- Lifts a small toy quadcopter: 13 to 16 g of thrust in a hover, up to 24 g at about 35,000 rpm. It turns anticlockwise seen from above.
- Datum: the motor's axis, with z = 0 at the rim of the motor's cup.
- Shaft: 1.0 mm, plain, its end at z = 4.0 mm with a 0.15 mm chamfer. Torque up to 1.1 mN m.
- It runs in a duct of 44 mm bore or more, and must stay below z = 10 mm, just under the top of the toy.
- Beginners fly it into walls. A parent must be able to pull it off and press on a new one by hand.
- 400,000 a year, two per toy, before spares.

PP bends in a crash where a stiffer plastic would chip, and it moulds in one shot. A gate on the hub fills both blades alike.

At 40 mm diameter the tips clear the duct by 2 mm. The pitch falls from 28 degrees at the root to about 14 at the tip, because the tip moves faster through the same air. The blades are 0.9 mm thick over most of their length, about as thin as PP fills, with edges of about 0.4 mm. At 35,000 rpm a blade of 0.08 g pulls with about 12 N on some 2.9 mm² at the hub: 4 MPa, far below yield.

Only the press fit holds the propeller. The bore is 0.025 mm under the shaft and must be gauged to stay 0.01 to 0.07 mm tight. It is blind and 4 mm deep, so the shaft's end sets the height, and its mouth is widened to start the shaft by hand.

The model, in CadQuery:

```python
"""Propeller CCW."""

from math import cos, radians, tan
import cadquery as cq

WALL = 0.9  # the end wall of the motor's cup, which the shaft passes through
SHAFT_D = 1
SHAFT_OUT = 5.5
PROP_D, HUB_D, HUB_H = 40, 5, 8.8
HUB_GRIP, HUB_LEAD = 0.025, 0.6  # a push fit that a hand undoes; the mould's core pin is ground to suit a 1 mm gauge
BLADE_Z, BLADE_CAMBER, BLADE_EDGE_T = 5.4, 0.03, 0.3
BLADE = [(1.8, 28, 1.3, 1.1), (5, 28, 2.3, 1), (9, 25, 3.6, 0.9), (13, 20, 4.1, 0.9), (17, 16, 3.4, 0.9), (19.3, 14, 1.7, 0.9), (20.2, 13.5, 1, 0.9)]
AEROFOIL = [(-1, 0), (-0.65, 0.7), (-0.2, 0.97), (0.3, 1), (0.7, 0.8), (1, 0)]  # from the trailing edge to the leading edge: share of the thickness
PINHOLE_D, PINHOLE_DEPTH, HUB_FLAT = 0.7, 1.5, 1.6
CUP_LIP = 0.6
HUB_DEPTH = SHAFT_OUT - WALL - CUP_LIP


def slope(degrees):
    return tan(radians(degrees))


def blade_point(pitch, y, thick=0):
    """A point across a blade: on its cambered mean line, or half that thickness above it."""
    return y, BLADE_Z + y * slope(pitch) - BLADE_CAMBER * y * y + thick / 2 / cos(radians(pitch))


def blade_section(radius, pitch, half, thick):
    """An aerofoil, a little wider than the blade, which the plan trims to a narrow land."""
    upper, lower = (
        [blade_point(pitch, (half + 0.15) * across, side * (BLADE_EDGE_T + (thick - BLADE_EDGE_T) * share)) for across, share in AEROFOIL]
        for side in (1, -1)
    )
    return (
        cq.Workplane("YZ", origin=(radius, 0, 0))
        .spline(upper)
        .lineTo(*lower[-1])
        .spline(lower[::-1])
        .close()
        .val()
    )


def make_propeller_ccw():
    plan = [(radius, half) for radius, _, half, _ in BLADE[:-1]]
    outline = (
        cq.Workplane("XY")
        .spline([(r, -w) for r, w in plan] + [(PROP_D / 2, 0)] + plan[::-1])
        .close()
        .extrude(HUB_H)
    )
    blade = cq.Workplane(obj=cq.Solid.makeLoft([blade_section(*row) for row in BLADE])).intersect(outline)

    r, bore, pin, dimple = HUB_D / 2, (SHAFT_D - HUB_GRIP) / 2, PINHOLE_D / 2, HUB_H - PINHOLE_DEPTH
    hub = (
        cq.Workplane("XZ")
        .moveTo(bore + 0.3, 0)
        .lineTo(r - 0.06, 0)
        .lineTo(r, BLADE_Z - 1.4)
        .lineTo(r, HUB_H - (r - HUB_FLAT / 2))
        .tangentArcPoint((HUB_FLAT / 2, HUB_H), relative=False)
        .lineTo(pin + 0.05, HUB_H)
        .lineTo(pin, dimple)
        .lineTo(0, dimple)
        .lineTo(0, HUB_DEPTH)  # the shaft's end stops on the floor of the blind bore
        .lineTo(bore, HUB_DEPTH)
        .lineTo(bore, HUB_LEAD)
        .close()
        .revolve(360, (0, 0, 0), (0, 1, 0))
    )
    return hub.union(blade).union(blade.rotate((0, 0, 0), (0, 0, 1), 180))


result = make_propeller_ccw()
```
